The upper shell of a benchtop microplate washer covers drives and a mains supply, and carries guard and control panel. It is lowered over the finished mechanism. In mm, x runs from the machine's centre, y back from its front edge, z up from the bench.

- Deck: z 30; kerb x ±157, y 166.5–387; M3-tapped tabs at x ±168.2, y 200/335, z 40.
- Front: arm with hose x ±108, z 36–46, over a sill from x -116 to 111; lift rack x -30 to -12, z 63–116; M8 hose fittings x -97/-74, z 112.
- Rear: box x ±140, top z 150.
- Guard: 2.5 N, left of x -0.5, 3 mm pins at y 169, z 153.2; cheeks of radius 3.6 stand 6.4 apart at x -114/-57, 1.5 mm O-rings between.
- Panel: 154x172, R18, rising 9° rearward, underside centre (74, 270.4, 168.5).

Wiped with detergent; 1,000 a year.

The shell must come straight down over arm, rack and rear box, so all three openings start at its lower rim.

I mould it in ABS V0, a flame-retardant grade, because it covers mains parts. Walls are 3 mm with 1 degree of draft. Slides form the upright openings.

The front slot, 227 x 20 mm, fits round the sill and leaves the arm at least 3 mm at each side and above. The rack's opening ends 6 mm above its highest position. The rear box has at least 0.4 mm at each side and above.

The panel lies in a recess 1.5 mm deep, on a ledge 1.5 mm thick. The recess flares 11 degrees from the roof's normal, so on a 9 degree slope its rear edge still draws, by 2 degrees.

Two hinge lugs stand in a rebate that clears the guard's cheeks. They are 4 mm thick at the pin: (6.4 - 4) / 2 = 1.2 mm squeezes each O-ring by 0.3 mm.

CAD program (CadQuery, mm):

```python
"""Housing."""

from math import cos, radians, sin, tan
import cadquery as cq

PLATE_T = 3.04
WALL, DRAFT = 3, 1
LEAN = tan(radians(DRAFT))
M3_LOOSE = 3.9
PORT_HOLE = 8.2
FOOT_H = 7
FLOOR, DECK = FOOT_H + PLATE_T, 30
BASE_D = 394
TAB_YS = (200, 335)
TAB_SCREW_Z = 40
HOUSE_W, HOUSE_FRONT, HOUSE_BACK, HOUSE_R, HOUSE_CHAMFER = 343, 163, 393, 27, 7
ROOF_Z, SLOPE = 153, 9
ROOF = cq.Plane((0, HOUSE_FRONT, ROOF_Z), (1, 0, 0), (0, -sin(radians(SLOPE)), cos(radians(SLOPE))))
SLOT_X, SLOT_TOP, OPENING_W, OPENING_TOP = (-116, 111), 50, 31, 122
FRONT_PORT_XS, FRONT_PORT_Z = (-97, -74), 112
REAR_W = 280
REAR_H = 140
REAR_WAY, REAR_WAY_TOP = (-REAR_W / 2 - 0.4, REAR_W / 2 + 0.4), FLOOR + REAR_H + 0.4
COVER_X = -85.5
COVER_W = 170
HINGE_V, HINGE_DEPTH, HINGE_R = 6, 0.7, 3.6  # the knuckles stand proud, so that the open cover lies on the roof and no stop levers on them
HINGE_XS = (COVER_X - 28.5, COVER_X + 28.5)
LUG_W = 4.2
REBATE = 6.2
HINGE = ROOF.toWorldCoords((COVER_X, HINGE_V, -HINGE_DEPTH))
PIN_D = 3
FASCIA_W = 154
FASCIA_D = 172
FASCIA_R = 18
FASCIA_RECESS = 1.5
FASCIA = cq.Plane(ROOF.toWorldCoords((74, 108.5, -FASCIA_RECESS)), ROOF.xDir, ROOF.zDir)
RACK_X = -19
OPENING_X = (RACK_X - OPENING_W / 2, RACK_X + OPENING_W / 2)
FRONT_PORTS = cq.Plane(
    (0, HOUSE_FRONT + (FRONT_PORT_Z - DECK) * LEAN, FRONT_PORT_Z),
    (1, 0, 0),
    (0, -cos(radians(DRAFT)), sin(radians(DRAFT))),
)


def slab(plane, width, depth, radius, height, taper=0):
    plan = cq.Sketch().rect(width, depth).vertices().fillet(radius)
    return cq.Workplane(plane).placeSketch(plan).extrude(height, taper=taper)


def beyond(plane, offset=0):
    """A block that fills the space above a plane."""
    return cq.Workplane(plane).workplane(offset=offset).rect(1000, 1000).extrude(100)


def doorway(xs, bottom, top, y, depth, radius=2, lean=LEAN):
    """A drafted opening up from the rim of a moulded wall."""
    flare = (top - bottom) * lean
    return (
        cq.Workplane("XZ", origin=(0, y + depth, 0))
        .polyline([(xs[0] - flare, bottom), (xs[1] + flare, bottom), (xs[1], top), (xs[0], top)])
        .close()
        .extrude(depth)
        .edges("|Y")
        .edges(">Z")
        .fillet(radius)
    )


def knuckle(x, width, reach, waist):
    """A hinge web from the cover's axis to the points in reach, drafted up and down from a waist below the axis."""
    web = (
        cq.Workplane("YZ", origin=(x - width, HINGE.y, HINGE.z))
        .circle(HINGE_R)
        .extrude(2 * width)
        .polyline(reach)
        .close()
        .extrude(2 * width)
    )
    drafted = (
        cq.Workplane("XZ")
        .polyline([
            (x + side * (width / 2 - abs(z) * LEAN), HINGE.z - waist + side * z)
            for side in (-1, 1)
            for z in (-12, 0, 12)
        ])
        .close()
        .extrude(-BASE_D)
    )
    return web.intersect(drafted)


def housing_form(inset=0):
    floor, back = HINGE.z - REBATE - inset, HINGE.y + HINGE_R + 0.5 + inset
    base = cq.Plane((0, (HOUSE_FRONT + HOUSE_BACK) / 2, DECK), (1, 0, 0), (0, 0, 1))
    form = (
        slab(base, HOUSE_W - 2 * inset, HOUSE_BACK - HOUSE_FRONT - 2 * inset, HOUSE_R - inset, 170, DRAFT)
        .cut(beyond(ROOF, -inset))
        .faces(">Z")
        .edges()
        .chamfer(HOUSE_CHAMFER - 0.6 * inset)
    )
    if inset:  # the inside corners are round
        form = form.edges().filter(lambda e: e.Center().z > OPENING_TOP).fillet(WALL)

    # rebate under the cover's rear edge
    end = cq.Plane((COVER_X + COVER_W / 2 + inset, 0, floor), (0, 1, 0), (1, 0, -2 * LEAN))
    rebate = (
        cq.Workplane("YZ", origin=(-180, 0, 0))
        .polyline([(150, floor), (back, floor), (back + (170 - floor) * LEAN, 170), (150, 170)])
        .close()
        .extrude(200)
        .edges("|X")
        .edges("<Z")
        .edges(">Y")
        .fillet(WALL / 2 + inset)
        .cut(beyond(end))
    )
    rebated = form.cut(rebate)
    if not inset:
        return rebated.cut(slab(FASCIA, FASCIA_W + 0.4, FASCIA_D + 0.4, FASCIA_R + 0.2, 2, -SLOPE - 2))

    # round the rim of the rebate: the edges that neither the form nor the rebate had before
    old_edges = cq.Compound.makeCompound(form.edges().vals() + rebate.edges().vals())

    def on_rim(edge):
        middle = cq.Vertex.makeVertex(*edge.positionAt(0.5).toTuple())
        return middle.distance(old_edges) > 1e-3

    return rebated.edges().filter(on_rim).fillet(WALL / 2)


housing = housing_form().cut(housing_form(WALL))

fascia_opening = cq.Plane((FASCIA.origin.x, FASCIA.origin.y, 140), (1, 0, 0), (0, 0, 1))
housing = (
    housing.cut(slab(fascia_opening, FASCIA_W - 14, FASCIA_D - 14, 10, 60))
    .cut(doorway(SLOT_X, DECK, SLOT_TOP, HOUSE_FRONT - 1, 10))
    .cut(doorway(OPENING_X, DECK, OPENING_TOP, HOUSE_FRONT - 1, 10))
    .cut(doorway(REAR_WAY, DECK, REAR_WAY_TOP, HOUSE_BACK - 9, 10, 1))
)

for x in HINGE_XS:
    housing = housing.union(knuckle(x, LUG_W, [(-3.8, -7), (5, -7), (5, 1), (0, 1), (-HINGE_R, 0)], REBATE))

pin_hole = cq.Workplane("YZ", origin=(HINGE_XS[0] - 5, HINGE.y, HINGE.z)).circle(PIN_D / 2).extrude(70)
tab_holes = (
    cq.Workplane("YZ")
    .pushPoints([(y, TAB_SCREW_Z) for y in TAB_YS])
    .circle(M3_LOOSE / 2)
    .extrude(500, both=True)
)
port_holes = (
    cq.Workplane(FRONT_PORTS)
    .pushPoints([(x, 0) for x in FRONT_PORT_XS])
    .circle(PORT_HOLE / 2)
    .extrude(5, both=True)
)
housing = housing.cut(pin_hole).cut(tab_holes).cut(port_holes)

result = housing
```
